The middle pole of each breaker needs an extension bar, at the top and at the bottom alike, that brings its terminal out to where an installer can bolt on a 240 mm² cable. It carries 400 A continuously, and terminals may warm by 65 K at most.

Positions count from the terminal screw, an M10, outward along the bar. The bar lies flat on a conductor, at the top of copper and 30 mm wide, at the bottom of brass and 28 mm wide, in a pocket 30.8 mm wide. Inward, the breaker's lid comes down at 13 mm. The case ends 15.5 mm outward, and the cabinet's limit is at 87 mm. The neighbouring poles stand 48 mm to each side with bars of the same width; keep at least 8 mm of air between them.

The cable has a lug for M12. It pulls with 578 N along the bar, and while it is being dressed it pushes 250 N outward from the wall, square to the bar's flat. Bars are bare, inside a closed cabinet at 40 °C. Quantity: 12,000 a year.

Current and a leaning cable size this bar. It is ETP copper, 30 × 8 mm: 400 / 240 = 1.7 A/mm² over the full width, and 400 / (17 × 8) = 2.9 beside the lug hole. The width matches the copper conductor, fits the pocket and leaves 48 − 30 = 18 mm of air to each neighbour.

The thickness is needed for bending. With 250 N at the lug, 43.5 mm from the terminal screw, the section through the 11 mm hole sees 250 × 43.5 / 203 = 54 MPa. At 4 mm it would be four times that, about where cold-rolled copper yields. The pull along the bar adds only 578 / 152 = 4 MPa.

The bar is 71 mm long. It starts 11 mm inward of the screw, 2 mm clear of the lid. The 13 mm hole for the M12 bolt lies 28 mm beyond the case and 16.5 from the tip.

A flat shape with two holes, 12,000 times a year, is pierced and blanked from strip. Tin keeps the bare contact faces from oxidising.

The model, in CadQuery:

```python
"""Straight bar."""

import cadquery as cq

CLEARANCE = {3: 3.4, 3.5: 3.9, 4: 4.5, 5: 5.5, 6: 6.6, 10: 11}
BAR_W, BAR_T = 30, 8
BAR_ROOT, BAR_TIP = 102, 173
LUG_HOLE, LUG_HOLE_Y = 13, 156.5  # for a cable lug M12
TERMINAL_Y = 113

root, tip = BAR_ROOT - TERMINAL_Y, BAR_TIP - TERMINAL_Y

result = (
    cq.Workplane("XY")
    .center(0, (root + tip) / 2)
    .rect(BAR_W, tip - root)
    .extrude(BAR_T / 2, both=True)
    .edges("|Z")
    .fillet(1.5)
    .cut(cq.Workplane("XY").circle(CLEARANCE[10] / 2).extrude(BAR_T, both=True))
    .cut(
        cq.Workplane("XY")
        .center(0, LUG_HOLE_Y - TERMINAL_Y)
        .circle(LUG_HOLE / 2)
        .extrude(BAR_T, both=True)
    )
)
```
